- What it does: lets a wet hand open and close a garden tap.
- Datum: the cross pin's axis where it meets the upright spindle axis.
- Spindle: 7.45 mm spigot entering from below. Its end is a cone that starts 2.6 mm above the datum and matches a 140 degree drill point. A shoulder lies 5.45 mm below the datum.
- Pin: 3 mm across and 10 mm long, driven through; it mustn't stand out.
- Wall: 39 mm from the spindle axis; keep 15 mm free for knuckles in every position.
- Below: a fixed hexagon ends 20 mm under the datum when the tap is shut, and fingers go between.
- Torque: about 1.1 N m in use, 3 N m from a hard hand.
- Outdoors; low cost matters. 100,000 a year.

Wall and knuckles leave a radius of 24 mm. A two-armed bar gives the fingers something to push, and as a solid of revolution it can be form turned from free-cutting C360 bar, then tumbled. That is cheaper than forging a wheel.

It is 44 mm long, so 17 mm stays free at the wall. The arms flare from 7.8 mm to 10.5 mm and end in domes, which are kind to the hand. At 3 N m each arm sees 79 N at 19 mm from the axis, and the waist bends at about 22 MPa.

The hub is 10.5 mm thick, so the 10 mm pin sits just below the surface. The 7.5 mm socket keeps its drill point as the seat for the spigot's cone. The hub's wall is only about 0.7 mm at the socket's upper corner and runs out to an edge at its mouth, which is the price of so slim a hub.

The model, in CadQuery:

```python
"""Handle."""

from math import radians, tan
import cadquery as cq

HUB_D, HUB_L, HUB_BEVEL = 10.5, 12.5, 0.5
WAIST_D, WAIST_ROUND, TIP_D, TIP_X, DOME_H = 7.8, 0.5, 10.5, 19, 3
DOME_R = (TIP_D**2 / 4 + DOME_H**2) / (2 * DOME_H)
SOCKET_D, SOCKET_TOP, SOCKET_POINT = 7.5, 2.6, 140  # the spindle seats in the drill's point
SOCKET_RISE = tan(radians(90 - SOCKET_POINT / 2)) / 2  # for each mm of diameter
SOCKET_TIP = SOCKET_TOP + SOCKET_D * SOCKET_RISE
PIN_D = 3

hub, end = HUB_L / 2, TIP_X + DOME_H
handle = (
    cq.Workplane("XY")
    .moveTo(0, 0)
    .lineTo(0, HUB_D / 2)
    .lineTo(hub - HUB_BEVEL, HUB_D / 2)
    .lineTo(hub, HUB_D / 2 - HUB_BEVEL)
    .lineTo(hub, WAIST_D / 2)
    .lineTo(TIP_X, TIP_D / 2)
    .radiusArc((end, 0), DOME_R)
    .close()
    .revolve(360, (0, 0), (1, 0))
    .edges("%CIRCLE")
    .edges(cq.selectors.RadiusNthSelector(0))
    .fillet(WAIST_ROUND)
    .mirror("YZ", union=True)
)

# socket from below, and the pin's hole
socket = (
    cq.Workplane("XZ")
    .polyline([(0, -HUB_D), (SOCKET_D / 2, -HUB_D), (SOCKET_D / 2, SOCKET_TOP), (0, SOCKET_TIP)])
    .close()
    .revolve(360, (0, 0), (0, 1))
)
pin = cq.Workplane("XZ").circle(PIN_D / 2).extrude(HUB_D, both=True)

result = handle.cut(socket).cut(pin)
```
